- An air tank that lies across a toy fireman's back. Two are stacked, 12.6 mm apart, and should be the same part.
- Datum: the tank's axis and the middle of its length.
- Back of the body: a flat face 6.23 mm from the axis, with two slots, 3.3 × 0.58 mm, 12 mm each side of the middle and about 1 mm below the axis.
- End caps: 11.5 mm bore. Each reaches from 20.5 mm to past the tank's end; its inner corner starts to round 23.5 mm from the middle. The caps are held to the back by themselves.
- Hose: soft, 5 mm across, enters the lower tank from below, 10 mm to the robot's left, and ends at the axis.
- No pressure and no load but the hose.
- Indoors; one colour; 100,000 a year.

Nothing inside needs sealing, so a curled sheet with an open seam will do. DC01 of 0.24 mm is blanked with its hole and tabs, the tabs are bent up in the die, and the sheet is curled to 11.4 mm outside. The seam faces the robot's back, out of sight, and the caps keep the ends round.

Two 3 mm tabs grow from the seam's edge, cross the 0.53 mm gap to the body and are folded inside it. The tube is 47 mm long, so it ends just where the caps' corners begin, and each cap laps it by 3 mm.

The 4.7 mm hole squeezes the 5 mm hose. The upper tank has the same hole, unused; it faces the lower tank and is hardly seen. That saves a second blanking die.

CAD program (FreeCAD, mm):

```python
"""Tank. Along Z, which points to the robot's left; Y is up, and the seam faces the back of the body at -X."""

import math
import FreeCAD as App
import Part
from FreeCAD import Vector

TIN = 0.24
TAB_W, TAB_LAP, TAB_TIP_R = 3, 2.2, 1
TANK_R = 5.7
TANK_END_X = 25
TANK_LAND, TANK_CURL, TANK_TAB_X, TANK_HOSE_X = 0.5, 348, 12, 10
CAP_EDGE_R = 1.5
CAP_PLAY = 0.05
CAP_R = TANK_R + CAP_PLAY + TIN
CAP_LIP_R = CAP_R + TIN
TANK_L = 2 * (TANK_END_X - CAP_EDGE_R)
HOSE_D = 5
HOSE_GRIP = 0.3


def tongue(width, length, t):
    """The rounded end of a tab: from the YZ plane along +X, lying on XY."""
    end = Part.makeBox(length, width, t, Vector(0, -width / 2, 0))
    corners = [e for e in end.Edges
               if e.CenterOfMass.x > length - 0.01 and abs(e.CenterOfMass.y) > width / 2 - 0.01]
    return end.makeFillet(TAB_TIP_R, corners)


def knee(width, t, bend, angle=90):
    """A bend that leaves XY along +Z, with its inner face on YZ, and turns toward +X."""
    profile = Part.makePlane(t, width, Vector(-t, -width / 2, 0))
    return profile.revolve(Vector(bend, 0, 0), Vector(0, 1, 0), angle)


def tab(folded, rise=TIN, width=TAB_W, t=TIN, bend=TIN, lap=TAB_LAP):
    """A tab that leaves its piece along +Z with its inner face on YZ. Past the slot, at z = rise, it is folded toward +X."""
    if not folded:
        piece = tongue(width, rise - bend + math.pi / 2 * (bend + t / 2) + lap, t)
        upright = App.Placement(Vector(0, 0, 0), App.Rotation(Vector(0, 1, 0), -90))
        return piece.transformed(upright.toMatrix())
    piece = knee(width, t, bend).translated(Vector(0, 0, rise - bend))
    piece = piece.fuse(tongue(width, lap, t).translated(Vector(bend, 0, rise)))
    if rise > bend:
        piece = piece.fuse(Part.makeBox(t, width, rise - bend, Vector(-t, -width / 2, 0)))
    return piece.removeSplitter()


def root(origin, way, fold):
    """Where a tab starts: it leaves along way and is folded toward fold."""
    way, fold = Vector(*way), Vector(*fold)
    return App.Placement(Vector(*origin), App.Rotation(fold, way.cross(fold), way, "ZXY"))


def tank_tab_roots():
    return [root((-TANK_R - TIN, -TANK_LAND - 2 * TIN, side * TANK_TAB_X), (-1, 0, 0), (0, -1, 0)) for side in (1, -1)]


folded = True

profile = Part.Face(Part.makePolygon([
    Vector(-TANK_R, 0, -TANK_L / 2),
    Vector(-TANK_R, 0, TANK_L / 2),
    Vector(-TANK_R + TIN, 0, TANK_L / 2),
    Vector(-TANK_R + TIN, 0, -TANK_L / 2),
    Vector(-TANK_R, 0, -TANK_L / 2),
]))
tank = profile.revolve(Vector(0, 0, 0), Vector(0, 0, -1), TANK_CURL)
land = Part.makeBox(TIN, TANK_LAND, TANK_L, Vector(-TANK_R, -TANK_LAND, -TANK_L / 2))

hole = (HOSE_D - HOSE_GRIP) / 2
sections = []
for depth in (TANK_R / 2, TANK_R + 1):  # the hose's hole, punched flat, closes a little toward the inside
    center = Vector(0, -depth, TANK_HOSE_X)
    half_width = hole * depth / math.sqrt((TANK_R - TIN)**2 - hole**2)
    across, along = Vector(half_width, 0, 0), Vector(0, 0, hole)
    if half_width > hole:
        ellipse = Part.Ellipse(center + across, center + along, center)
    else:
        ellipse = Part.Ellipse(center + along, center - across, center)
    sections.append(Part.Wire([ellipse.toShape()]))
punch = Part.makeLoft(sections, True)

pieces = [land]
for side in (1, -1):
    place = root((-TANK_R, -TANK_LAND, side * TANK_TAB_X), (0, -1, 0), (-1, 0, 0))
    pieces.append(knee(TAB_W, TIN, TIN).transformed(place.toMatrix()))
for place in tank_tab_roots():
    pieces.append(tab(folded, rise=CAP_LIP_R - TANK_R).transformed(place.toMatrix()))

result = tank.multiFuse(pieces).removeSplitter().cut(punch)
Part.show(result)
```
